We need the service door for the back of an indoor vending cabinet, 200 a year. It closes an opening 777.6 mm wide and 1,130 high, flush with the frame's rear face; heights below are from the opening's lower edge. A lip seal in the frame wants a gap of about 3 mm all round and an edge to wipe on. Two weld-on hinges sit on one side at 201 and 931 mm. On the other side, two stops stand 18.2 mm inside the rear face, and two cam locks, 16 mm barrels with flats 13.5 mm apart, sit 30 mm from the opening's edge at 251 and 851 mm. A motor and electrics behind the door need air low and high, through insect screens with a clear area of 524 x 120 mm, centred at 271 and 1,011 mm.

A shallow folded pan answers most of this at once. Its 18 mm flanges stiffen 1.2 mm DC01 sheet, give the seal a flat edge to wipe, and meet the stops just as the face comes flush. The pan is 771.6 x 1,124 mm, which leaves 3 mm at the sides and about 3 mm above and below.

It is laser-cut, folded and powder-coated. The folds stop 3 mm short of each corner, and these reliefs are welded shut so the seal meets no holes.

Each vent is a field of 32 slots, 118 x 10 mm. The field measures 508 x 108 mm and so lies inside the screen's clear area; its open area is about 370 cm². The lock holes are double-Ds, 16.3 mm across and 13.8 over the flats, so the barrels can't turn with the key.

The part in build123d (millimetres):

```python
"""Rear door. The reliefs at its four corners are welded shut.

z starts at the door's lower edge, 3.2 above the opening's; y = 0 is the outer face, and -y points into the cabinet.
The heights listed below are from the ground, where the opening's lower edge is at 748.8.
"""

from build123d import *

WIDTH = 840
SKIN = 1.2
TUBE = 30
FRAME_X = WIDTH / 2 - SKIN
INNER_X = FRAME_X - TUBE
REAR_DOOR_Z, REAR_DOOR_GAP, REAR_DOOR_FLANGE, REAR_VENTS_Z = (752, 1876), 3, 18, (1020, 1760)
LOCK_FLATS = 13.5
CAM_LOCKS_Z = (1000, 1600)
CAM_X = -INNER_X + 30


def strip(line, t, r):
    """The section of a folded sheet that lies t thick on the left of the line, with inner bend radius r."""
    points = [Vector(*p) for p in line]
    normals = [Vector(0, 0, 1).cross((b - a).normalized()) for a, b in zip(points, points[1:])]
    beside = [p + (m + n) * (t / (1 + m.dot(n))) for p, m, n in zip(points, normals[:1] + normals, normals + normals[-1:])]
    with BuildSketch() as section:
        Polygon(*points, *beside[::-1], align=None)
        for k in range(1, len(points) - 1):
            inner, outer = (beside[k], points[k]) if normals[k - 1].cross(normals[k]).Z > 0 else (points[k], beside[k])
            fillet(section.vertices().sort_by_distance(inner)[0], r)
            fillet(section.vertices().sort_by_distance(outer)[0], r + t)
    return section.sketch


def fold(plane, line, t, start, end, r=None):
    extrude(plane.offset(start) * strip(line, t, r or t), end - start, dir=plane.z_dir)


half, high, flange = INNER_X - REAR_DOOR_GAP, REAR_DOOR_Z[1] - REAR_DOOR_Z[0], -REAR_DOOR_FLANGE
with BuildPart() as door:
    fold(Plane.XY, [(half, flange), (half, 0), (-half, 0), (-half, flange)], SKIN, 3, high - 3)
    fold(Plane.YZ, [(flange, 0), (0, 0), (0, high), (flange, high)], SKIN, -half + 3, half - 3)
    with BuildSketch(Plane.XZ):  # air for the beater motor and the electrics
        with Locations(*[(0, z - REAR_DOOR_Z[0]) for z in REAR_VENTS_Z]), GridLocations(130, 14, 4, 8):
            SlotOverall(118, 10)
    extrude(amount=SKIN, mode=Mode.SUBTRACT)
    with BuildSketch(Plane.XZ), Locations(*[(CAM_X, z - REAR_DOOR_Z[0]) for z in CAM_LOCKS_Z]):  # the cam locks' double-Ds
        Circle(16.3 / 2)
        with GridLocations(LOCK_FLATS + 0.3 + 4, 0, 2, 1):
            Rectangle(4, 20, mode=Mode.SUBTRACT)
    extrude(amount=SKIN, mode=Mode.SUBTRACT)

result = door.part
```
